Two slotted bars make up the crossbeam of a tank boat. They are joined firmly near the middle, but far out they could spread. Design a tie for the top of the beam, one at each side, four a year.

From the beam's midline the bars' centres are 18 mm fore and aft. The tie lies 22.5° off square to the bars. M3 slot nuts 2.2 mm thick sit under slot lips 1.2 mm thick, and the slot is 4.7 mm deep from the top face. Use M3 × 6 screws. Allow for 50 N either way between the bars, in fresh water.

Laid at 22.5°, the tie meets the bars' centre lines 18 / cos 22.5° = 19.5 mm from its middle. That sets two 3.4 mm holes 39 mm apart. The shape is a flat strip with round ends, 52 × 11 mm, cut by laser from aluminium, tumbled and anodised.

The screw settles the thickness. Through 2 mm of tie, an M3 × 6 reaches 4 mm into the slot. It fills the nut and stops 0.7 mm short of the bottom. With a 1 mm strip it would hit the bottom before it clamped.

Strength is no concern: 50 N between the bars is 50 / cos 22.5° = 54 N along the tie, and over the section beside a hole, 7.6 × 2 mm, that is about 3.6 MPa.

The part in build123d (millimetres):

```python
"""Beam tie. Keeps the bars from spreading."""

import math
from build123d import *

POSE = 22.5  # the tie's angle off square to the bars
BAR_X = 18
TIE_LENGTH, TIE_WIDTH, TIE_THICK = 52, 11, 2
TIE_HOLE = BAR_X / math.cos(math.radians(POSE))
CLEAR = {3: 3.4, 4: 4.5, 5: 5.5, 8: 8.5}

with BuildPart() as tie:
    with BuildSketch():
        SlotOverall(TIE_LENGTH, TIE_WIDTH)
        with Locations((TIE_HOLE, 0), (-TIE_HOLE, 0)):
            Circle(CLEAR[3] / 2, mode=Mode.SUBTRACT)
    extrude(amount=TIE_THICK)

result = tie.part
```
